Each end of an arm link is a fork that holds an upright pivot pin. This is the fork's upper plate; 200 a year are needed.
- Pin: pressed in from above, 40.04 mm in diameter where it sits.
- Below the lug turns a bearing barrel, 70 mm in diameter, whose end is 0.8 mm under the lug.
- The link is 50.8 mm wide and starts 48 mm from the pin's axis; the lug is welded on top of it.
- A neighbouring pivot stands 92 mm away with a fork of its own. Stay within 45 mm of the axis on that side.
- The bore must line up with that of the lower plate, 101.6 mm below.
- Load: up to 1.5 kNm of bending at the pivot, which the two plates take as a pair of opposite horizontal forces.

The two plates' middles are 114.3 mm apart, so 1.5 kNm becomes 13 kN in each. Around the bore I leave a ring of 72 mm outside and 40 inside. With 12.7 mm of S355 that is 406 mm² of steel across the bore, at 32 MPa.

The ring just covers the barrel, and stays clear of the next pivot's fork. Its tail is as wide as the link and reaches 112 mm from the axis, so 64 mm lies on the link for welding. R22 blends lead the force from ring to tail.

The blank is laser-cut, but its bore isn't finished until the fork is welded, since heat would pull it out of line. Then both lugs are bored and ground in one line. A 0.5 mm lead-in on top starts the pin.

The part in CadQuery (millimetres):

```python
"""Upper lug."""

import cadquery as cq

THICK = 12.7
LEAD_IN = 0.5
TUBE_W = 50.8
LUG_D, LUG_L, LUG_BLEND = 72, 112, 22
SLEEVE_D = 40

plate = (
    cq.Workplane("XY")
    .circle(LUG_D / 2)
    .extrude(THICK)
    .union(cq.Workplane("XY").box(LUG_L, TUBE_W, THICK, centered=(False, True, False)))
)
plate = plate.edges("|Z").edges("<X").fillet(LUG_BLEND)
plate = plate.edges("|Z").edges(">X").fillet(8)
plate = plate.faces(">Z").workplane(origin=(0, 0, THICK)).hole(SLEEVE_D)
plate = (
    plate.faces(">Z")
    .edges(cq.selectors.NearestToPointSelector((0, 0, THICK)))
    .chamfer(LEAD_IN)
)

result = plate
```
